The fixed part of a small outrunner motor: it holds the wound stator and both shaft bearings, and bolts to a quadcopter's arm. Heights are from the arm's top face, on the motor's axis.

- Arm: four M2 screws come up through it on a 12 mm circle, at 45 degrees to the arm, and reach 2 mm above its face. A 6.6 mm hole on the axis leaves room below.
- Bearings: two, 5 mm outside and 2.5 mm wide, with a flange 6.2 x 0.6 mm. The upper one's top face is at 7.5 mm.
- Stator: 7 mm bore, 4 mm high, underside at 3.5 mm, bonded on. From 4.7 mm radius outward its windings hang down to 2.65 mm.
- Three phase wires leave inward along the arm.

The rotor turns at 38,000 rpm with only 0.15 mm of air gap. Peak torque is 0.04 N m; a crash can put 80 N on the foot. Dusty, dry use. We need 4,000 a year.

With a 0.15 mm air gap, the bearings and the stator must share one axis. So the base is turned from 7075-T6 bar, with a single straight 5 mm bore cut in one pass. The bearings slip in from both ends until their flanges stop on the end faces. The lower flange hangs in the arm's hole, and the tube ends at 6.9 mm to put the upper one at 7.5 mm.

The tube is 6.96 mm outside, which leaves 0.02 mm all round for the stator's adhesive. An 8.4 mm step at 3.5 mm height carries the stator and stays inside the windings.

Four legs, 3.8 mm wide, are then milled and tapped. They are 2.2 mm thick, so the screws stop 0.2 mm short of the top and the windings pass 0.45 mm above. Peak torque loads each screw with only 0.04 / (4 x 0.006) = 1.7 N. The legs stand at 45 degrees, and the wires leave between two of them.

CAD program (CadQuery, mm):

```python
"""Motor base. One straight bore takes both bearings, whose flanges stop on its two ends."""

import math
import cadquery as cq

M2 = 2
MOTOR_PCD = 12
BASE_T, BASE_LEG_W, BASE_HUB_D, BASE_STEP_D, BASE_TUBE_D = 2.2, 3.8, 9.6, 8.4, 7
BEARING_D = 5
FLANGE_T = 0.6
STATOR_H = 4
STATOR_Z = 3.5
GLUE = 0.02
STATOR_TOP = STATOR_Z + STATOR_H
TUBE_TOP = STATOR_TOP - FLANGE_T
BASE_CHAMFER = 0.2


def polar(r, degrees):
    return r * math.cos(math.radians(degrees)), r * math.sin(math.radians(degrees))


MOTOR_SCREWS = [polar(MOTOR_PCD / 2, 45 + 90 * k) for k in range(4)]


def is_leg_corner(edge):
    c = edge.Center()
    return abs(math.hypot(c.x, c.y) - BASE_HUB_D / 2) < 0.01 and min(abs(c.x), abs(c.y)) > 0.1


def base_plate():
    """Four legs round a hub; the phase wires leave between two of them."""
    plate = cq.Workplane("XY").circle(BASE_HUB_D / 2).extrude(BASE_T)
    for angle in (45, 135):
        plate = plate.union(
            cq.Workplane("XY").slot2D(MOTOR_PCD + BASE_LEG_W, BASE_LEG_W, angle).extrude(BASE_T)
        )
    return plate.edges("|Z").filter(is_leg_corner).fillet(1.7)


base = (
    base_plate()
    .union(cq.Workplane("XY").circle(BASE_STEP_D / 2).extrude(STATOR_Z))
    .union(cq.Workplane("XY").circle(BASE_TUBE_D / 2 - GLUE).extrude(TUBE_TOP))
    .copyWorkplane(cq.Workplane("XY", origin=(0, 0, TUBE_TOP)))
    .hole(BEARING_D)
)
base = (
    base.faces("<Z")
    .edges("%CIRCLE")
    .filter(lambda e: abs(e.radius() - BEARING_D / 2) < 0.01)
    .chamfer(BASE_CHAMFER)
)
base = base.faces(">Z").edges().chamfer(BASE_CHAMFER)
base = (
    base.copyWorkplane(cq.Workplane("XY", origin=(0, 0, TUBE_TOP)))
    .pushPoints(MOTOR_SCREWS)
    .hole(M2)
)

result = base
```
